A mixer's tilt lock is held shut by a coil spring. This small part sits between the spring's end and the tip of the screw that sets its length.

- Spring: 17 mm outside, 12 mm inside, wire 2.5 mm, pressing with 208 N, and some 30 N more each time the lock is opened.
- Screw: M6, its plain end bearing on this part.
- The lock rocks by 6 degrees, so neither spring nor screw may slip off sideways.
- There is 31 mm of width between the handwheel's cheeks.
- Outdoors, with rain and cement dust.
- It costs cents: 20,000 a year.

Nothing fastens this part, so its shape must keep spring and screw in line. A spigot of 11.5 mm, 8 mm long, stands inside the spring with 0.5 mm of play. On the other side a pit 6.4 mm wide and 2 mm deep holds the screw's tip, with slightly tapered sides to lead it in.

Between them is a flange, 18 mm across and 5 mm thick. It covers the spring's whole end coil and leaves 3 mm of steel under the pit.

The shape is a short stepped pin with a dent, which suits cold heading: two blows from C10C wire, with no swarf and no turning time. Zinc plating protects it from the wet.

The part in CadQuery (millimetres):

```python
"""Spring seat."""

import cadquery as cq

SEAT_D = 18
SEAT_T = 5
SEAT_SPIGOT = 11.5
SEAT_SPIGOT_L = 8
SEAT_PIT = 2
SEAT_PIT_D = 6.4


def turned(*outline):
    """A round piece from its (radius, z) outline."""
    return cq.Workplane("XZ").polyline(outline).close().revolve(360, (0, 0, 0), (0, 1, 0))


SEAT_OUTLINE = [(0, -SEAT_SPIGOT_L), (SEAT_SPIGOT / 2, -SEAT_SPIGOT_L), (SEAT_SPIGOT / 2, 0), (SEAT_D / 2, 0), (SEAT_D / 2, SEAT_T),
                (SEAT_PIT_D / 2 + 0.3, SEAT_T), (SEAT_PIT_D / 2, SEAT_T - SEAT_PIT), (0, SEAT_T - SEAT_PIT)]

result = turned(*SEAT_OUTLINE)
```
